Two removable lithium-ion batteries power an outdoor robot. This is the lower housing of one of them.

- Contents: six 18650 cells in holders with a protection board, 67.8 x 56.1 x 38.6 mm.
- It sits in a well in the robot's underside, 85 x 62.6 mm at the mouth, narrowing by 0.6° a side and 44.4 mm deep. The battery's underside must lie flush with the mouth.
- A separate lid, 2 mm thick, closes the top. It locates by a rim 69.6 x 57.6 mm that reaches 1.5 mm down, and is fixed for good.
- The lid's two latch arms hang outside the housing, their inner faces 38.8 mm from the centre of the long way. They must move 1.3 mm inward when pinched.
- The enclosure must meet UL 94 V-0.
- It is handled daily, from -10 to 50 °C.
- 3,000 a year.

A plain open box does this job, and its sizes lie between the cells and the latches. PC-ABS of V-0 grade meets the flame rating and stays tough when a cold battery is dropped. It can also be welded to a lid of the same material.

The outside is 73 x 61 mm at the rim with 4 mm corners. Half of 73 is 36.5 mm, which leaves the latch arms 2.3 mm or more, against the 1.3 mm they need. Across the short way the tapering well still leaves 0.3 mm on each side at its roof.

With 1.6 mm walls the inside is 69.8 x 57.8 mm at the rim. The 0.6° of draft takes 0.4 mm a side by the floor, and the pack still drops in with about half a millimetre all round.

The box is 42 mm deep. Flush with the mouth, and with the lid on, it stays 0.4 mm short of the well's roof. It has no undercuts, so the mould simply parts at the rim.

The part in FreeCAD (millimetres):

```python
"""Battery shell, open side up. Its underside, flush with the well's mouth, lies at z = 12; x runs the long way."""

import math
import FreeCAD as App
import Part
from FreeCAD import Vector

FINE_DRAFT = 0.6  # degrees, on the walls inside and out
BELLY = 12
PACK_W = 73
PACK_L = 61
PACK_H = 42
PACK_WALL = 1.6


def oblong(wide, long, radius, z):
    """The wire of a rounded rectangle about the z axis, at height z."""
    x, y = wide / 2, long / 2
    i, j = x - radius, y - radius
    up = Vector(0, 0, 1)
    return Part.Wire([
        Part.makeLine(Vector(x, -j, z), Vector(x, j, z)),
        Part.makeCircle(radius, Vector(i, j, z), up, 0, 90),
        Part.makeLine(Vector(i, y, z), Vector(-i, y, z)),
        Part.makeCircle(radius, Vector(-i, j, z), up, 90, 180),
        Part.makeLine(Vector(-x, j, z), Vector(-x, -j, z)),
        Part.makeCircle(radius, Vector(-i, -j, z), up, 180, 270),
        Part.makeLine(Vector(-i, -y, z), Vector(i, -y, z)),
        Part.makeCircle(radius, Vector(i, -j, z), up, 270, 360),
    ])


def prism(wide, long, radius, start, end, draft):
    """The outline at height start, drawn down to height end; it narrows on the way by the draft."""
    by = (start - end) * math.tan(math.radians(draft))
    low = oblong(wide - 2 * by, long - 2 * by, radius - by, end)
    high = oblong(wide, long, radius, start)
    return Part.makeLoft([low, high], True, True)


PACK_RADIUS, PACK_TOP = 4, BELLY + PACK_H

shell = prism(PACK_W, PACK_L, PACK_RADIUS, PACK_TOP, BELLY, FINE_DRAFT)
cavity = prism(PACK_W - 2 * PACK_WALL, PACK_L - 2 * PACK_WALL, PACK_RADIUS - PACK_WALL,
               PACK_TOP, BELLY + PACK_WALL, FINE_DRAFT)

result = shell.cut(cavity)
Part.show(result)
```
